Between the two sides of a toy shopping cart, this piece closes the front of the basket, leaning 9° forward, and helps to keep the sides square; play food of 40 mm and up must stay in and be seen. Measured up the slope from its foot, the sides stand 177.5 mm apart at 0 and 176 mm at 160, where their rims end, and each has snap sockets at 20 and 147 with their axes 12.5 mm behind the outer face: 13.2 mm bores, 23 mm deep and open at the far end, behind a lip of 11.8 mm that ends 3 mm in. A 2 mm floor plate, loaded with 30 N in all, rests its end on the piece with its underside 8 mm above the foot, a 1.6 mm strap passes through at 150 on the centre line, and 60,000 are needed a year for indoor use.

The sockets lie 12.5 mm behind the face, so I give the wall a flange of that depth and put the studs on its edge. The mould parts there, through the studs, and needs no slides for their rings. Polypropylene, injection moulded, suits the snaps and the volume.

Each 13 mm stud has a ring that overlaps the lip by 0.6 mm. Behind the ring it is cored to a cross of 2.4 mm blades, which avoids a thick lump. Two gussets tie its root to the wall. With studs 127 mm apart on each edge, the panel can't turn.

The wall is 2 mm thick, its middle sunk 3 mm between two rippled bands. Six 25 mm holes, with small ovals and triangles around them, show the food and keep 40 mm pieces in. Inside, two ledges 150 mm long hold the floor plate. A 3 mm hole passes the strap.

The part in FreeCAD (millimetres):

```python
"""Front panel: X across, Y up the slope from its foot, Z outward from the studs' axes.

In side view, x runs to the rear of the cart and z up from the ground.
"""

import FreeCAD as App
import Part
from FreeCAD import Vector
from math import atan, cos, degrees, radians, sin, tan

WALL, RIB, DRAFT, PLAY = 2, 1.4, 2.5, 0.2
HALF, FLARE = 88.5, 1.5  # half the room between the frames at x = 0; they spread toward the rear
BOTTOM = 153
FRONT_X = -2
FRONT_LEAN = 9
FRONT_HIGH = 160
FRONT_RIM = 23
LOW_BAND = 46
STEP = 3
RIM_R = 6
STUD_D = 13
STUD_LONG = 23
STUD_IN = 12.5
LOW_STUD = 20
FRONT_STUD = 147
BARB = 0.6
LIP = 3
FINGER = 1.5
STUD_BLADE = 2.4
SNAP_PLAY, GUSSET_PITCH, GUSSET_LONG, GUSSET_LOW = 0.3, 8, 17, 5
HOLE_D, HOLE_PITCH, OVAL, DART = 25, (51, 36), (14, 19), (16, 19)
RIPPLE_PITCH, RIPPLE_HIGH, RIPPLE_R, STEP_LEAN = 58, 5, 75, 35
TIE_HOLE, TIE_UP = 3, 150
FLOOR_Z = 161
LEDGE = 5
END_LEDGE_LONG = 150

ORIGIN, X, Y, Z = Vector(0, 0, 0), Vector(1, 0, 0), Vector(0, 1, 0), Vector(0, 0, 1)


def half(x):
    """Half the room between the frames at x."""
    return HALF + x * tan(radians(FLARE))


def reach(start, angle, along, across=0):
    """The point so far along a slanted line in side view, and so far to its left."""
    c, s = cos(radians(angle)), sin(radians(angle))
    return start[0] + along * c - across * s, start[1] + along * s + across * c


def front(up, inward=0):
    return reach((FRONT_X, BOTTOM), 90 + FRONT_LEAN, up, -inward)


def drafted(centre, wide, deep, long, taper):
    """A block that runs along Z from the centre of its base, up or down, and narrows on all sides."""
    x, y, inset = wide / 2, deep / 2, abs(long) * tan(radians(taper))
    block = Part.makeWedge(-x, 0, -y, inset - y, inset - x, x, abs(long), y, y - inset, x - inset)
    return block.rotated(ORIGIN, X, 90 if long > 0 else -90).translated(centre)


def ledges(long, low, high):
    """Two ledges along X under z = 0, with a groove for the floor between low and high."""
    return Part.makeCompound(
        [
            drafted(Vector(0, y, WALL / 4), long, RIB, -LEDGE - WALL / 4, DRAFT)
            for y in (low - RIB / 2, high + RIB / 2)
        ]
    )


def quadrants(x0, x1, blade, r):
    """Four drafted pockets that leave a cross of two blades on a shaft along X."""
    return Part.makeCompound(
        [
            drafted(
                Vector((x0 + x1) / 2, side * (blade / 2 + r / 2 - 0.1), way * (r + 1)),
                x1 - x0,
                r,
                way * (blade / 2 - r - 1),
                1.5,
            )
            for side in (1, -1)
            for way in (1, -1)
        ]
    )


def gussets(high):
    """Two ribs that tie the root of a stud to the wall above it."""
    corners = [(-1, -GUSSET_LOW), (-1, high - 1), (-GUSSET_LONG, high - 1), (-2.5, -GUSSET_LOW), (-1, -GUSSET_LOW)]
    outline = Part.makePolygon([Vector(x, -STUD_D, z) for x, z in corners])
    side = Part.Face(outline).extrude(Vector(0, 2 * STUD_D, 0))
    ribs = [
        drafted(Vector(0, y, high), 3 * GUSSET_LONG, RIB, -high - 2 * GUSSET_LOW, 0.6).common(side)
        for y in (-GUSSET_PITCH / 2, GUSSET_PITCH / 2)
    ]
    return Part.makeCompound(ribs)


def stud(d, length):
    """A snap stud along X, on the parting: a neck, a ring that the socket's lip catches, a cross of blades, and a domed end."""
    r = d / 2
    neck, catch = r - BARB - 0.1, LIP + SNAP_PLAY
    corners = [(-1, 0), (length + 1, 0), (length + 0.4, r), (catch, r), (catch, neck), (-1, neck), (-1, 0)]
    profile = Part.Face(Part.makePolygon([Vector(x, 0, z) for x, z in corners]))
    shaft = profile.revolve(ORIGIN, X, 360)
    rim = [e for e in shaft.Edges if abs(e.CenterOfMass.x - length - 0.4) < 0.01]
    shaft = shaft.makeFillet(1, rim)
    return shaft.cut(quadrants(0.1, catch - 0.2, STUD_BLADE, r)).cut(
        quadrants(catch + FINGER, length - 1.5, STUD_BLADE, r)
    )


def braced_stud(length, high):
    """A stud on a root tab with gussets, for the edge of a panel."""
    tab = drafted(Vector(-WALL / 2, 0, 0), WALL - 0.4, STUD_D + 2, -STUD_D / 2 - 1, 1)
    tab = tab.common(Part.makeCylinder(STUD_D / 2 + 0.8, 2 * WALL, Vector(-WALL, 0, 0), X))
    return tab.fuse(stud(STUD_D, length)).fuse(gussets(high))


def dart(wide, high):
    """A triangle with round corners, pointing up, as deep as the holes."""
    low = Vector(-wide / 2, -high / 3, 0)
    outline = Part.makePolygon([low, Vector(wide / 2, -high / 3, 0), Vector(0, 2 * high / 3, 0), low])
    block = Part.Face(outline).extrude(Vector(0, 0, -2 * WALL))
    corners = [e for e in block.Edges if abs(e.CenterOfMass.z + WALL) < 0.01]
    return block.makeFillet(wide / 8, corners)


def field(high, rim, z, grow):
    """The outline of the sunk field at z, rippled below and above, and grown by so much."""
    slope = atan(2 * RIPPLE_HIGH / RIPPLE_PITCH)
    shift = grow / cos(slope)
    end = 2 * RIPPLE_PITCH
    start = Vector(-end, (LOW_BAND + high - rim) / 2, z)
    edges, last = [], start

    # The upper ripple is the lower one turned by half a turn
    for side, level in ((1, LOW_BAND), (-1, high - rim)):
        corner = level - side * (RIPPLE_HIGH / 2 + shift)
        point = Vector(-side * end, corner, z)
        edges.append(Part.makeLine(last, point))
        last = point
        for k in range(-3, 4):
            bend = 1 - 2 * (k % 2)  # 1 in a trough, -1 on a crest
            r = RIPPLE_R + bend * grow
            x, dx = k * RIPPLE_PITCH / 2, r * sin(slope)
            tip = -bend * RIPPLE_HIGH / 2 - shift
            middle = level + side * (tip + bend * r * (1 / cos(slope) - 1))
            tangent = level + side * (tip + bend * dx * tan(slope))
            point = Vector(side * (x - dx), tangent, z)
            edges.append(Part.makeLine(last, point))
            last = Vector(side * (x + dx), tangent, z)
            edges.append(Part.Arc(point, Vector(side * x, middle, z), last).toShape())
        point = Vector(side * end, corner, z)
        edges.append(Part.makeLine(last, point))
        last = point
    edges.append(Part.makeLine(last, start))
    return Part.Wire(edges)


def panel_body(edge, high, rim, inset=0):
    """An end panel as a solid, X across, Y up, Z outward, with a sunk field between two rippled bands; edge is the function front."""
    low, top = (half(edge(up, STUD_IN)[0]) for up in (0, high))
    thick = STUD_IN - inset

    # The block ends on the straight runs beyond the outermost ripples
    body = drafted(Vector(0, high / 2, 0), 2.5 * HALF, high - 2 * inset, thick, DRAFT)
    rims = [e for e in body.Edges if abs(e.CenterOfMass.z - thick) < 0.01 and abs(e.CenterOfMass.x) < 0.01]
    body = body.makeFillet(RIM_R - inset, rims)

    z, deep, grow = STUD_IN - inset + 0.5, STEP + 0.5, 1.5 + inset / 2
    sunk = Part.makeLoft(
        [
            field(high, rim, z, grow),
            field(high, rim, z - deep, grow - deep * tan(radians(STEP_LEAN))),
        ],
        True,
        True,
    )
    body = body.cut(sunk)
    if not inset:
        ripples = [
            e
            for e in body.Edges
            if abs(e.CenterOfMass.z - STUD_IN) < 0.1
            and LOW_BAND - RIPPLE_HIGH < e.CenterOfMass.y < high - rim + RIPPLE_HIGH
        ]
        body = body.makeFillet(STEP, ripples)

    # Trim both sides along the frames, with draft
    spread = degrees(atan((top - low) / high))
    for side, start in ((1, 0), (-1, -HALF)):
        beyond = Part.makeBox(HALF, 2 * high, 4 * STUD_IN, Vector(start, -high / 2, -STUD_IN))
        beyond = beyond.rotated(ORIGIN, Y, -side * DRAFT).translated(Vector(-side * inset, 0, 0))
        beyond = beyond.rotated(ORIGIN, Z, -side * spread).translated(Vector(side * low, 0, 0))
        body = body.cut(beyond)
    return body


def panel(edge, lean, high, rim, top_stud, rows):
    middle, (across, up) = (LOW_BAND + high - rim) / 2 + 1, HOLE_PITCH
    wall = panel_body(edge, high, rim).cut(panel_body(edge, high, rim, WALL))

    # Round holes, ovals between them, and darts all round
    sheet = Vector(0, middle, STUD_IN - STEP + 1)
    holes = [
        Part.makeCylinder(HOLE_D / 2, 2 * WALL, Vector(k * across, (row - (rows - 1) / 2) * up, -2 * WALL))
        for k in (-1, 0, 1)
        for row in range(rows)
    ]
    ellipse = Part.Ellipse(Vector(0, OVAL[1] / 2, 0), Vector(OVAL[0] / 2, 0, 0), ORIGIN)
    oval = Part.Face(Part.Wire(ellipse.toShape())).extrude(Vector(0, 0, -2 * WALL))
    ovals = [
        oval.translated(Vector(k * across, (row - (rows - 2) / 2) * up, 0))
        for k in (-0.5, 0.5)
        for row in range(rows - 1)
    ]
    darts = []
    for side, turn in ((-1, 0), (1, 180)):
        for k in range(4):
            place = Vector((k - 1.5) * across, side * (rows * up / 2 - 1), 0)
            darts.append(dart(*DART).rotated(ORIGIN, Z, turn).translated(place))
        for k in range(rows - 1):
            place = Vector(side * (1.5 * across - 1), (k - (rows - 2) / 2) * up, 0)
            darts.append(dart(DART[0], DART[0]).rotated(ORIGIN, Z, 90 * side).translated(place))
    wall = wall.cut(Part.makeCompound(holes + ovals + darts).translated(sheet))

    # The floor's end lies on the tip of one ledge and under the root of another
    under, over = (
        (z - edge(0, inward)[1]) / cos(radians(lean))
        for z, inward in ((FLOOR_Z, WALL + LEDGE), (FLOOR_Z + WALL, WALL))
    )
    wall = wall.fuse(ledges(END_LEDGE_LONG, under + PLAY, over + PLAY).translated(Vector(0, 0, STUD_IN - WALL)))

    for level in (LOW_STUD, top_stud):
        root = braced_stud(STUD_LONG, STUD_IN).translated(Vector(half(edge(level, STUD_IN)[0]), 0, 0))
        for turn in (0, 180):
            wall = wall.fuse(root.rotated(ORIGIN, Z, turn).translated(Vector(0, level, 0)))
    return wall


wall = panel(front, FRONT_LEAN, FRONT_HIGH, FRONT_RIM, FRONT_STUD, 2)
tie_hole = Part.makeCylinder(TIE_HOLE / 2, 2 * WALL, Vector(0, TIE_UP, STUD_IN - 2 * WALL))

result = wall.cut(tie_hole).removeSplitter()
Part.show(result)
```
